Eight of these carry the rotors of a large drone out from its hub. All distances are radii from the hub's centre.
- Clamps with 30.15 mm bores hold the part at 120 mm (7 mm long), 223 mm (24 mm long) and 403 mm (7 mm long).
- A hinge block takes the outer end in a 30.2 mm bore, from 482 to 502 mm.
- The space inside 105 mm is kept for hands and fuses.
- The rotor lifts up to 132 N at 800 mm.
- Two 5.5 mm power leads and a 2.5 mm signal lead run through it, with room to snake by 7 mm either way.
- A rubber bush with a 22 mm bore is pressed into the inner end and keeps the leads off its edge. Its head stands 2 mm out.
- The aircraft is short of mass. The workshop can't cut carbon fibre.
- 120 a year.

The worst bending is at the long clamp's outer face, 235 mm out: 132 N x 0.565 m = 75 N m. With carbon fibre excluded, 7075-T6 tube gives the most strength for its mass among common aluminium tubes.

The bores fix the outside at 30 mm, so the wall is the choice. At 0.8 mm the section modulus is 522 mm³ and the stress 143 MPa, against a yield of about 500. A 1 mm wall would add about 20 g to each arm. The thin wall also leaves 28.4 mm inside, enough for the leads and their slack.

The tube is 390 mm long, from radius 112 to the bottom of the hinge's bore at 502. Its inner end stands 4.5 mm proud of the first clamp. It needs no holes: clamps and glue hold it, so two square saw cuts, deburred inside and out, finish the shape before anodising.

The part in CadQuery (millimetres):

```python
"""Inner arm; z runs outward from its inner end, which lies 112 mm from the hub's centre."""

import cadquery as cq

TUBE_D = 30
TUBE_WALL = 0.8
ARM_START = 112
PIVOT_R = 518
BLOCK_BACK = -36
BLOCK_BORE_DEPTH = 20

INNER_ARM_L = PIVOT_R + BLOCK_BACK + BLOCK_BORE_DEPTH - ARM_START
d = TUBE_D
wall = TUBE_WALL
length = INNER_ARM_L

result = (
    cq.Workplane("XY")
    .circle(d / 2)
    .circle(d / 2 - wall)
    .extrude(length)
)
```
